This is the fixed half of a telescoping prosthetic shank. Heights are from the lower spring pivot, which crosses the shank's axis.

- Two pressed bushes guide the slide: 18 x 20 x 15 from 36 to 51, and 20 x 23 x 15 from 82 to 97. Each takes 2,500 N sideways. The slide comes down to 18.
- The spring's end fitting is 28 mm wide, turns on a 6 mm rod and reaches 6 mm above it. It pushes with up to 1,500 N.
- A splined post (module 0.7, 17 teeth) stands on the axis from 7.5 up and brings 15 N m. An M4 screw at 12 holds it.
- The foot's blade lies on a face 24 mm behind the axis, with M8 bolts at 36.5 and 53.5.
- A collar spans 26.5 to 63.5. Its cheeks are 41.1 mm apart, with M5 screws at 32.5, 45 and 57.5.
- An M36 x 1 ring closes the top.
- The spline must be greased without dismantling.
- Wet, gritty; 400 a year.

The slide runs freely only if both bush seats are in line, so this is a turned part and both seats are bored in one chucking. I use 7075 to save weight. The lower bush is the smaller and drops through the upper seat; a 21 mm funnel with tapered leads guides it home.

Fork, flats and holes follow on the mill. The fork's ears are 28.4 mm apart and 4.3 mm thick. Above them a 9 mm floor is broached for the post, so the twist goes straight into the body. Round the lower seat the barrel grows to 50 mm, with flats for collar and blade. The M5 and M8 threads are blind, and their holes stop at least 1.2 mm short of the bore, so the bush's seat stays whole. That holds only with the flat bottoms drawn: a 118° drill taken to full width at that depth puts its point 2.0 mm further, and the lower M8 hole has only 1.7 mm to the seat. So they are drilled short and finished with a flat-ended cutter. Only the lowest inner M5 hole runs on, as a 2.5 mm passage below the bush: with its screw out, grease reaches the spline. Pockets under the collar lighten the barrel.

The part in CadQuery (millimetres):

```python
"""Outer tube. Its floor holds the spline post, over a fork for the lower spring pivot.

z runs up the shank's axis, with that pivot at z = 120.5; x runs forward, y toward the other leg.
"""

import math
import cadquery as cq

LOWER_PIVOT = (0, 120.5)
EDGE = 0.5
FORK_W = 28.4
SPLINE_MODULE, SPLINE_TEETH, SPLINE_ANGLE = 0.7, 17, 20  # involute; 15 N m of twist press its flanks with 16 MPa in the 9 mm floor
POST_SCREW_Z = 132.5
TUBE_D, TUBE_TOP, TUBE_FLOOR, TUBE_UNDER = 39, 217.5, 137, 135
TUBE_BORE, TUBE_RELIEF = 18.6, 32  # below and between the bushes
FUNNEL_D, FUNNEL_TOP, FUNNEL_LEAD = 21, 187, 2  # guides the lower bush to its seat; a 14 degree cone at each end
RIB_PITCH, RIB_GROOVE, RIB_DEPTH, RIB_TOP, RIB_COUNT = 4, 1.5, 1.2, 211, 5
BARREL_D, BARREL_Z, FLANGE_D, FLANGE_T = 50, (146, 185), 53, 4.5
BARREL_FLAT, BARREL_BACK = 20.5, -24  # flats for the collar and the blade
BARREL_POCKETS = [(-30, -11, 8, 39, 5.2), (-20, -5.5, 12.5, 39, 5.2), (5.5, 12.5, 11.5, 35, 3.2)]  # lighten it inside the collar: from x, to x, floor, height, corner
COLLAR_TAP, BLADE_TAP, GREASE_HOLE = (7.2, 8.4), (10.4, 12.3), 2.5  # depths of tap and drill, blind and flat-bottomed, which leave the bush's seat whole; diameter of the one passage that runs on to the bore
TINE_W, TINE_DROP, TINE_R, TINE_FLAT, BRIDGE_Z = 20, 11, 6, 18.5, 128
GLAND_THREAD = 36
GLAND_RELIEF = (34.4, 2)
BUSH_D = 23
LOWER_BUSH_D = 20
BUSH_H = 15
BUSH_LEAD = (0.36, 1)
LOWER_BUSH_Z, SEAT_SPARE = 156.5, 0.5
ROD_D = 6
COLLAR_Z = 147
COLLAR_H = 37
SEAM_Z = 157.5
SEAM_W = 0.8
SEAM_DEPTH = 0.5
COLLAR_PITCH = 12.5
BLADE_PITCH = 17
COLLAR_MID = COLLAR_Z + COLLAR_H / 2
COLLAR_SCREWS = [COLLAR_MID + k * COLLAR_PITCH for k in (1, 0, -1)]
BLADE_BOLTS = [COLLAR_MID + k * BLADE_PITCH / 2 for k in (1, -1)]
TAP_DRILL = {3: 2.5, 4: 3.3, 5: 4.2, 6: 5, 8: 6.8}
TUBE_Z = LOWER_PIVOT[1] - TINE_DROP
RIB_FOOT = BARREL_Z[1] + FLANGE_T
RIB_GROOVES = [RIB_TOP - RIB_PITCH * (k + 1) for k in range(RIB_COUNT)]  # their lower flanks
RING_GROOVE = BARREL_Z[0] - FLANGE_T - RIB_PITCH
UPPER_BUSH_Z = TUBE_TOP - BUSH_H
LOWER_SEAT_TOP = LOWER_BUSH_Z + BUSH_H + SEAT_SPARE
RELIEF_Z = (FUNNEL_TOP + FUNNEL_LEAD, UPPER_BUSH_Z - SEAT_SPARE)


def sin(degrees):
    return math.sin(math.radians(degrees))


def cos(degrees):
    return math.cos(math.radians(degrees))


def turned(points):
    """Turned piece, from the (radius, z) points of its half section."""
    return cq.Workplane("XZ").polyline(points).close().revolve(360, (0, 0, 0), (0, 1, 0))


def spline_flanks():
    """Points of each involute flank, anticlockwise, of the hole that the post lies in, whose teeth end at the base circle."""
    pitch = SPLINE_MODULE * SPLINE_TEETH / 2
    base, tip = pitch * cos(SPLINE_ANGLE), pitch + SPLINE_MODULE * 1.25
    involute = lambda r: math.sqrt((r / base) ** 2 - 1) - math.acos(base / r) if r > base else 0
    half = lambda r: 90 / SPLINE_TEETH + math.degrees(involute(pitch) - involute(r))
    radii = [base + (tip - base) * k / 5 for k in range(6)]
    return [[(r * cos(360 * k / SPLINE_TEETH - side * half(r)), r * sin(360 * k / SPLINE_TEETH - side * half(r))) for r in radii[::side]]
            for k in range(SPLINE_TEETH) for side in (1, -1)]


def spline_hole():
    flanks = spline_flanks()
    outline = cq.Workplane("XY", origin=(0, 0, BRIDGE_Z)).moveTo(*flanks[-1][-1])
    for flank in flanks:
        outline = outline.lineTo(*flank[0]).spline(flank[1:], includeCurrent=True)
    return outline.close().extrude(TUBE_FLOOR - BRIDGE_Z)


def lower_bore():
    """Diameter and z, from the relief down: the funnel, the lower bush's seat, and the room for the stroke."""
    return [(2 * FUNNEL_D - LOWER_BUSH_D, RELIEF_Z[0]), (FUNNEL_D, FUNNEL_TOP), (FUNNEL_D, LOWER_SEAT_TOP + FUNNEL_LEAD), (LOWER_BUSH_D, LOWER_SEAT_TOP),
            (LOWER_BUSH_D, LOWER_BUSH_Z), (TUBE_BORE, LOWER_BUSH_Z), (TUBE_BORE, TUBE_FLOOR)]


r, flange, barrel, (low, high) = TUBE_D / 2, FLANGE_D / 2, BARREL_D / 2, BARREL_Z
spigot, relief, seat, (lead, long) = GLAND_THREAD / 2, GLAND_RELIEF[0] / 2, BUSH_D / 2, BUSH_LEAD

tube = turned([
    (0, TUBE_Z), (r, TUBE_Z), (r, low - FLANGE_T), (flange - EDGE, low - FLANGE_T), (flange, low - FLANGE_T + EDGE), (flange, low), (barrel, low),
    (barrel, high), (flange, high), (flange, RIB_FOOT - EDGE), (flange - EDGE, RIB_FOOT), (r, RIB_FOOT), (r, RIB_TOP), (relief, RIB_TOP),
    (relief, RIB_TOP + GLAND_RELIEF[1]), (spigot, RIB_TOP + GLAND_RELIEF[1]), (spigot, TUBE_TOP - EDGE), (spigot - EDGE, TUBE_TOP), (0, TUBE_TOP)])
grooves = (
    cq.Workplane("XZ")
    .pushPoints([(r, z + RIB_GROOVE / 2) for z in (*RIB_GROOVES, RING_GROOVE)])
    .rect(2 * RIB_DEPTH, RIB_GROOVE)
    .revolve(360, (0, 0, 0), (0, 1, 0))
)
seam = (
    cq.Workplane("XZ")
    .pushPoints([(barrel, SEAM_Z + SEAM_W / 2)])
    .rect(2 * SEAM_DEPTH, SEAM_W)
    .revolve(360, (0, 0, 0), (0, 1, 0))
)
bore = turned([
    (0, TUBE_TOP), (seat + lead, TUBE_TOP), (seat, TUBE_TOP - long), (seat, RELIEF_Z[1]), (TUBE_RELIEF / 2, RELIEF_Z[1]), (TUBE_RELIEF / 2, RELIEF_Z[0]),
    *((d / 2, z) for d, z in lower_bore()), (0, TUBE_FLOOR)])
tube = tube.cut(grooves).cut(seam).cut(bore).cut(spline_hole())

# the fork
tine = (
    cq.Workplane("XZ", origin=(0, 0, (TUBE_Z + TUBE_UNDER) / 2))
    .rect(TINE_W, TUBE_UNDER - TUBE_Z)
    .extrude(FLANGE_D, both=True)
    .edges("|Y and <Z")
    .fillet(TINE_R)
)
around = cq.Workplane("XY", origin=(0, 0, TUBE_UNDER)).rect(FLANGE_D, FLANGE_D).extrude(-FLANGE_D).cut(tine)
pivot = cq.Workplane("XZ").pushPoints([LOWER_PIVOT]).circle(ROD_D / 2).extrude(FLANGE_D, both=True)
gap = cq.Workplane("XY", origin=(0, 0, BRIDGE_Z)).rect(FLANGE_D, FORK_W).extrude(-FLANGE_D)
tube = tube.cut(around).cut(pivot).cut(gap)

for side in (1, -1):
    tube = tube.cut(cq.Workplane("XY", origin=(0, side * (TINE_FLAT + 5), TUBE_UNDER)).rect(FLANGE_D, 10).extrude(-FLANGE_D))
    tube = tube.cut(cq.Workplane("XY", origin=(0, side * (BARREL_FLAT + 5), low)).rect(FLANGE_D, 10).extrude(high - low))
    screws = cq.Workplane("XZ", origin=(0, side * BARREL_FLAT, 0)).pushPoints([(0, z) for z in COLLAR_SCREWS])
    tube = tube.cut(screws.circle(2.5).extrude(side * COLLAR_TAP[0]))
    tube = tube.cut(screws.circle(TAP_DRILL[5] / 2).extrude(side * COLLAR_TAP[1]))
    for x0, x1, floor, height, corner in BARREL_POCKETS:
        pocket = (
            cq.Workplane("XZ", origin=((x0 + x1) / 2, side * floor, COLLAR_MID))
            .rect(x1 - x0, height)
            .extrude(-side * barrel)
            .edges("|Y")
            .fillet(corner)
        )
        tube = tube.cut(pocket)

# the spline is greased through this screw's hole
tube = tube.cut(cq.Workplane("XZ", origin=(0, 0, COLLAR_SCREWS[-1])).circle(GREASE_HOLE / 2).extrude(-barrel))
tube = tube.cut(cq.Workplane("XZ", origin=(0, 0, POST_SCREW_Z)).circle(2).extrude(-barrel))

tube = tube.cut(cq.Workplane("XY", origin=(BARREL_BACK - 5, 0, COLLAR_MID)).box(10, FLANGE_D, 2 * FLANGE_D))
bolts = cq.Workplane("YZ", origin=(BARREL_BACK, 0, 0)).pushPoints([(0, z) for z in BLADE_BOLTS])
tube = tube.cut(bolts.circle(4).extrude(BLADE_TAP[0]))
tube = tube.cut(bolts.circle(TAP_DRILL[8] / 2).extrude(BLADE_TAP[1]))

result = tube
```
